At the moving end of a guided air cylinder, one part joins two guide shafts to the piston rod and carries the customer's tooling. Taking the tooling face and its centre as datum, the 9.99 mm shafts stand 68 mm apart with their ends, chamfered 0.3 mm, 12 mm behind the face, each with an M5 thread 11 mm deep; the rod comes in at the centre with a 1/4-28 thread, ends 5 mm behind the face, and is turned from the front with a 3 mm key. Tooling needs four M5 threads on 40 x 18 mm and two 4 mm dowel holes 40 mm apart. A sensor flag needs two M2.5 threads in one long side, 30.5 mm from the centre and 8 and 14 mm behind the face. The rod pushes with up to 285 N, the tooling weighs up to 7 kg, and the shafts must be able to settle in line with their bearings before they are fixed; the stationary body begins 20 mm behind the face, the outline may fill 110 x 35 mm, and 1,000 are made yearly.

The plate is all flat faces and accurate holes, so it is milled from 6061-T6 bar, 96 x 29 x 17 mm, and anodised. Aluminium keeps the moving mass low.

Each shaft stands 5 mm deep in a 10.05 mm bored seat. That gives 0.03 mm of radial float, enough to line up with the bearings. An M5 screw from the front then draws the shaft onto the seat's floor. At 5 N m, with a torque factor a little under the usual 0.2 as the harsher case, it pulls with 5 / (0.185 x 0.005) = 5.4 kN. That puts 120 MPa on the 45 mm² ring under the shaft and 164 MPa on the 33 mm² under the screw's head, about 60 % of the alloy's yield. The screw heads sink 5.5 mm into the face, clear of the tooling, and leave a 6.5 mm web.

The 1/4-28 thread goes right through, so the key reaches the rod from the front and 12 mm of rod thread is engaged.

The four M5 tooling threads are also through holes, counterbored behind, so M4 screws can be used from the back instead.

The part in FreeCAD (millimetres):

```python
"""Tooling plate."""

import math

import FreeCAD as App
import Part
from FreeCAD import Vector


class Tapped:
    """A tapped hole: thread, tap drill, and the depth of each at full diameter."""

    def __init__(self, d, pitch, drill, depth, drilled):
        self.d = d
        self.pitch = pitch
        self.drill = drill
        self.depth = depth
        self.drilled = drilled


SHAFT_CENTRES = 68
SHAFT_XS = (-SHAFT_CENTRES / 2, SHAFT_CENTRES / 2)
LEAD_IN = 0.5
MOUTH = 0.2  # countersink of tapped and reamed holes
DRILL_POINT = 118
PLATE_W, PLATE_H, PLATE_T = 96, 29, 17
PLATE_CORNER = 1
SEAT_D, SEAT_DEPTH = 10.05, 5  # bored; pilots the shaft, with 0.03 of float to settle in line with its bushings
SCREW_HOLE_D, SCREW_SINK_D, SCREW_SINK_DEPTH = 5.5, 10, 5.5  # for ISO 4762 M5 at 5 N m: 120 MPa under the shaft's end
TOOL_PITCH_X, TOOL_PITCH_Y = 40, 18  # for tooling, or the block of a second slide
TOOL_HOLE = Tapped(5, 0.8, 4.2, PLATE_T, PLATE_T)  # M5
TOOL_SINK_D, TOOL_SINK_DEPTH = 7.5, 4.5  # for ISO 4762 M4 from behind
TOOL_HOLES = [(i * TOOL_PITCH_X / 2, j * TOOL_PITCH_Y / 2) for i in (-1, 1) for j in (-1, 1)]
DOWEL_D, DOWEL_DRILL, DOWEL_DEPTH, DOWEL_DRILLED = 4, 3.8, 4, 4.5  # +0.03/0 for ISO 2338 dowels
PLATE_DOWELS = [(i * TOOL_PITCH_X / 2, 0) for i in (-1, 1)]
ROD_HOLE = Tapped(6.35, 0.907, 5.5, PLATE_T, PLATE_T)  # 1/4-28 UNF
FLAG_HOLE = Tapped(2.5, 0.45, 2.05, 5, 6.5)  # for a sensor flag
FLAG_X, FLAG_ZS = 30.5, (8, 14)


def point_length(d):
    """How far a twist drill's point runs ahead of its full diameter."""
    return d / 2 / math.tan(math.radians(DRILL_POINT / 2))


def stepped_hole(d, depth, drill, drilled, point=0, mouth=MOUTH):
    """The room of a hole that goes down from z = 0: countersink, finished size, drilled size, point."""
    room = Part.makeCylinder(d / 2, depth, Vector(0, 0, -depth))
    steps = [Part.makeCone(d / 2, d / 2 + mouth, mouth, Vector(0, 0, -mouth))]
    if drilled > depth:
        steps.append(Part.makeCylinder(drill / 2, drilled, Vector(0, 0, -drilled)))
    if point:
        steps.append(Part.makeCone(0, drill / 2, point, Vector(0, 0, -drilled - point)))
    for step in steps:
        room = room.fuse(step)
    return room.removeSplitter()


def tapped_hole(hole):
    return stepped_hole(hole.d, hole.depth, hole.drill, hole.drilled, point_length(hole.drill))


def dowel_hole():
    return stepped_hole(DOWEL_D, DOWEL_DEPTH, DOWEL_DRILL, DOWEL_DRILLED)


def seat(d, depth):
    return stepped_hole(d, depth, d, depth, mouth=LEAD_IN)


def facing(way, *points):
    """Places on a face whose outward direction is way."""
    turn = App.Rotation(Vector(0, 0, 1), Vector(*way))
    return [App.Placement(Vector(*point), turn) for point in points]


def cut_at(body, room, places):
    """The body with the room taken out at each of the places."""
    for place in places:
        body = body.cut(room.transformed(place.toMatrix()))
    return body


shaft_seat, dowel, flag_hole = seat(SEAT_D, SEAT_DEPTH), dowel_hole(), tapped_hole(FLAG_HOLE)
rod_hole = seat(ROD_HOLE.d, ROD_HOLE.depth)
tool_hole = stepped_hole(TOOL_HOLE.d, TOOL_HOLE.depth, TOOL_HOLE.d, TOOL_HOLE.depth)

plate = Part.makeBox(PLATE_W, PLATE_H, PLATE_T, Vector(-PLATE_W / 2, -PLATE_H / 2, 0))
plate = plate.makeFillet(PLATE_CORNER, [e for e in plate.Edges if e.BoundBox.ZLength > PLATE_T / 2])
plate = plate.makeChamfer(LEAD_IN, [e for e in plate.Edges if e.BoundBox.ZLength < PLATE_T / 2])

# Shaft screws from the face, shaft seats and the rod's thread from behind
for x in SHAFT_XS:
    plate = plate.cut(Part.makeCylinder(SCREW_HOLE_D / 2, PLATE_T, Vector(x, 0, 0)))
    plate = plate.cut(Part.makeCylinder(SCREW_SINK_D / 2, SCREW_SINK_DEPTH, Vector(x, 0, 0)))
plate = cut_at(plate, shaft_seat, facing((0, 0, 1), *[(x, 0, PLATE_T) for x in SHAFT_XS]))
plate = cut_at(plate, rod_hole, facing((0, 0, 1), (0, 0, PLATE_T)))

# Tooling pattern
plate = cut_at(plate, tool_hole, facing((0, 0, -1), *[(x, y, 0) for x, y in TOOL_HOLES]))
for x, y in TOOL_HOLES:
    plate = plate.cut(Part.makeCylinder(TOOL_SINK_D / 2, TOOL_SINK_DEPTH, Vector(x, y, PLATE_T - TOOL_SINK_DEPTH)))
plate = cut_at(plate, dowel, facing((0, 0, -1), *[(x, y, 0) for x, y in PLATE_DOWELS]))
plate = cut_at(plate, flag_hole, facing((0, -1, 0), *[(FLAG_X, -PLATE_H / 2, z) for z in FLAG_ZS]))

result = plate.removeSplitter()
Part.show(result)
```
